When the fan of a robot vacuum stops, or the owner carries the dust box to the bin, dust must not fall back out of the inlet. Design the piece that shuts it.

Datum: the centre of the inlet, an opening 68 mm wide and 11 mm high in a flat plastic wall. The wall's inner face leans 0.6°, so that its foot stands further into the box. Inside, the box's floor is 11.2 mm below the datum and its rim 15.3 mm above. Seen from outside, the corner of the filter's wall stands 37.8 mm to the right of the datum, 5 mm in from the inlet's wall. The incoming air must be able to clear the opening by about 60°. The fan can pull up to 4,000 Pa.

It sees grit, hair and damp, and opens several times a day for years. 60,000 a year, at next to no cost.

Air has to open it and gravity has to shut it, so a limp sheet does the whole job without a hinge or spring. I take EPDM rubber, 0.5 mm thick, which stands damp and repeated bending, and die cut it as a plain rectangle with rounded corners.

It is 74 mm wide, 3 mm past the opening on each side, and 21 mm high. Its right end swings past the filter's wall with 37.8 − 37 = 0.8 mm to spare, so it is bonded within 0.5 mm of centre. Placed 8.7 mm below the datum, it overlaps the lower edge by 3.2 mm. The top 4.5 mm is bonded to the wall, and the sheet bends just below, 2.3 mm above the opening.

The moving part weighs about 0.8 g. Lifting that to 60° takes 0.0078 N × 0.87 / 1,220 mm², or 6 Pa. Bending the rubber takes more, but still little of the 4,000 Pa. With the fan off, the leaning wall lets the flap hang against it.

The model, in FreeCAD:

```python
"""Inlet flap, lying flat: y runs up the inlet's wall and z toward it.

The origin is the middle of the lower edge, 8.7 mm below the inlet's centre.
FLAP_Z gives the heights of both edges above the ground under the robot.
"""

import FreeCAD as App
import Part
from FreeCAD import Vector

THROAT = (68, 11)


def slab(x0, x1, y0, y1, z0, z1, r):
    box = Part.makeBox(x1 - x0, y1 - y0, z1 - z0, Vector(x0, y0, z0))
    corners = [e for e in box.Edges if e.BoundBox.ZLength > (z1 - z0) / 2]
    return box.makeFillet(r, corners)


FLAP_T = 0.5
FLAP_Z = (39, 60)

flap = slab(-THROAT[0] / 2 - 3, THROAT[0] / 2 + 3, 0, FLAP_Z[1] - FLAP_Z[0], 0, FLAP_T, 1.5)

result = flap
Part.show(result)
```
